The tilting camera on our mini drone needs a back cover that closes its housing, leaves room for a loop of cable and ends the tilt at level and at 90 degrees down.

From the tilt axis, with y to the rear and z up: the housing's open end is at y 7.9, 18.4 x 19.4 mm outside with 1.05 mm walls and 2.2 mm corners. Its side walls have windows at z ±4.3, 2.9 mm high, from y 0.7 to 2.55.

Two things on the airframe can stop the tilt. One is a ledge with its top at z -12.4, from y 7.9 to 8.6. The other is a pair of ribs at x ±5.4 with undersides at z 9.2, from y 11.2 to 12.4. Elsewhere, stay within 13.7 mm of the axis.

The flat cable needs a 7 mm wide way out at the bottom. A finger can push with 5 N, 12.8 mm from the axis. We'll build 200,000 a year, closed by hand without tools.

Since the cover swings past fixed parts, its back is a cylinder of 13.2 mm radius about the tilt axis, and its gap stays the same at every angle. It is ABS with 1.05 mm walls, moulded along the lens direction, with two slides for the barbs.

Four hooks reach 7 mm into the housing and snap into its windows. Each bends about 0.4 mm over a free length of 5.4 mm. At 1.18 mm thick that is 1.5 x 1.18 x 0.4 / 5.4² = 2.4% strain, acceptable for a joint closed once. A 10 mm lip backs the seam at the top.

Two tabs under the cover reach z -12.4. They land on the ledge when the camera is level, and under the ribs when it looks down. There the finger's 64 N mm gives 2.7 N on each tab, 2.1 mm from its root. A tab 3.4 mm wide and 1.3 mm thick sees 6 MPa.

A 7 mm slot lets the cable out.

CAD program (FreeCAD, mm):

```python
"""Camera cover."""

import math

import FreeCAD as App
import Part
from FreeCAD import Vector

ABS_WALL = 1.05
HEAD_W = 18.4
HEAD_H = 19.4
HEAD_REAR_R = 13.2
HEAD_SEAM = 7.9
HEAD_EDGE_R = 2.2
BEAD_L, BEAD_D, BEAD_H = 14, 1.6, 0.6  # the finger ridge on its top
STOP_X, STOP_W, STOP_T, STOP_REACH = 5.4, 3.4, 1.3, 12.4
HOOK_Z, HOOK_W, HOOK_L, HOOK_BARB, HOOK_CATCH = 4.3, 2.6, 7, 0.45, 1.6  # the cover's snap hooks
FLEX_SLOT_W = 7


def lean(height, angle):
    return height * math.tan(math.radians(angle))


def block(xs, ys, zs):
    return Part.makeBox(xs[1] - xs[0], ys[1] - ys[0], zs[1] - zs[0], Vector(xs[0], ys[0], zs[0]))


def prism(points, along):
    """A polygon drawn out along a vector."""
    return Part.Face(Part.makePolygon(points + points[:1])).extrude(along)


def cross_cylinder(radius):
    """A cylinder about the x axis, wider than the head."""
    return Part.makeCylinder(radius, 2 * HEAD_W, Vector(-HEAD_W, 0, 0), Vector(1, 0, 0))


def both_sides(shape):
    return [shape, shape.mirror(Vector(0, 0, 0), Vector(1, 0, 0))]


def rib(length, width, y_root, y_tip, draft):
    """A drafted rib about the lens's axis; length and width hold at its root."""
    sections = []
    for y in (y_root, y_tip):
        less = lean(abs(y - y_root), draft)
        x, z = length / 2 - less, width / 2 - less
        sections.append(Part.makePolygon([Vector(-x, y, -z), Vector(x, y, -z), Vector(x, y, z),
                                          Vector(-x, y, z), Vector(-x, y, -z)]))
    return Part.makeLoft(sections, True, True)


def head_section(y, inset):
    less = inset + lean(abs(y - HEAD_SEAM), 0.6)
    x, z, r = HEAD_W / 2 - less, HEAD_H / 2 - less, HEAD_EDGE_R - inset
    m = r * (1 - math.sqrt(0.5))  # from a corner's sides to the middle of its arc
    p = [Vector(px, y, pz) for px, pz in [
        (r - x, -z), (x - r, -z), (x - m, m - z),
        (x, r - z), (x, z - r), (x - m, z - m),
        (x - r, z), (r - x, z), (m - x, z - m),
        (-x, z - r), (-x, r - z), (m - x, m - z)]]
    edges = []
    for i in (0, 3, 6, 9):
        edges.append(Part.LineSegment(p[i], p[i + 1]).toShape())
        edges.append(Part.Arc(p[i + 1], p[i + 2], p[(i + 3) % 12]).toShape())
    return Part.Wire(edges)


def head_bead(way):
    """The front (1) or the rear (-1) half of the ridge; the seam runs along its crest."""
    r = BEAD_D / 2
    end, flat = BEAD_L / 2, BEAD_L / 2 - r
    m = r * math.sqrt(0.5)
    centre = Vector(0, HEAD_SEAM, HEAD_H / 2 + BEAD_H - r)
    profile = Part.Wire([
        Part.LineSegment(centre + Vector(-end, 0, 0), centre + Vector(end, 0, 0)).toShape(),
        Part.Arc(centre + Vector(end, 0, 0), centre + Vector(flat + m, 0, m), centre + Vector(flat, 0, r)).toShape(),
        Part.LineSegment(centre + Vector(flat, 0, r), centre + Vector(-flat, 0, r)).toShape(),
        Part.Arc(centre + Vector(-flat, 0, r), centre + Vector(-flat - m, 0, m), centre + Vector(-end, 0, 0)).toShape(),
    ])
    return Part.Face(profile).revolve(centre, Vector(way, 0, 0), 90)


def cover_body(inset):
    body = Part.makeLoft([head_section(HEAD_SEAM, inset), head_section(HEAD_REAR_R + 1, inset)], True, True)
    return body.common(cross_cylinder(HEAD_REAR_R - inset))


def make_camera_cover():
    tip, face = HEAD_SEAM - HOOK_L, HEAD_W / 2 - ABS_WALL - 0.1
    cover = cover_body(0).cut(cover_body(ABS_WALL))
    for z in (HOOK_Z, -HOOK_Z):  # snap hooks
        outline = [(face - 1.1, tip), (face - 0.1, tip), (face + HOOK_BARB, tip + HOOK_CATCH - 0.4),
                   (face + HOOK_BARB, tip + HOOK_CATCH), (face, tip + HOOK_CATCH),
                   (face, HEAD_SEAM), (face + 0.4, HEAD_SEAM), (face + 0.4, HEAD_REAR_R), (face - 1.25, HEAD_REAR_R)]
        hook = prism([Vector(x, y, z - HOOK_W) for x, y in outline], Vector(0, 0, 2 * HOOK_W))
        hook = hook.common(rib(2 * HEAD_W, HOOK_W + 0.1, HEAD_REAR_R, tip - 1, 0.55).translated(Vector(0, 0, z)))
        hook = hook.common(cross_cylinder(HEAD_REAR_R - 0.5))
        cover = cover.fuse(both_sides(hook))
    lip_z = HEAD_H / 2 - ABS_WALL - 0.07
    outline = [(HEAD_SEAM - 1.2, lip_z - 1), (HEAD_SEAM + 2.2, lip_z - 1.1), (HEAD_SEAM + 1, lip_z + 0.3),
               (HEAD_SEAM, lip_z + 0.3), (HEAD_SEAM, lip_z),
               (HEAD_SEAM - 0.9, lip_z), (HEAD_SEAM - 1.2, lip_z - 0.3)]
    cover = cover.fuse(prism([Vector(-5, y, z) for y, z in outline], Vector(10, 0, 0)))  # backs the seam
    cover = cover.fuse(both_sides(block((STOP_X - STOP_W / 2, STOP_X + STOP_W / 2), (HEAD_SEAM, HEAD_SEAM + STOP_T),
                                        (-STOP_REACH, -HEAD_H / 2 + 0.6))))
    cover = cover.cut(block((-FLEX_SLOT_W / 2, FLEX_SLOT_W / 2), (HEAD_SEAM, HEAD_REAR_R), (-HEAD_H, -5.6)))
    return cover.fuse(head_bead(-1)).removeSplitter()


result = make_camera_cover()
Part.show(result)
```
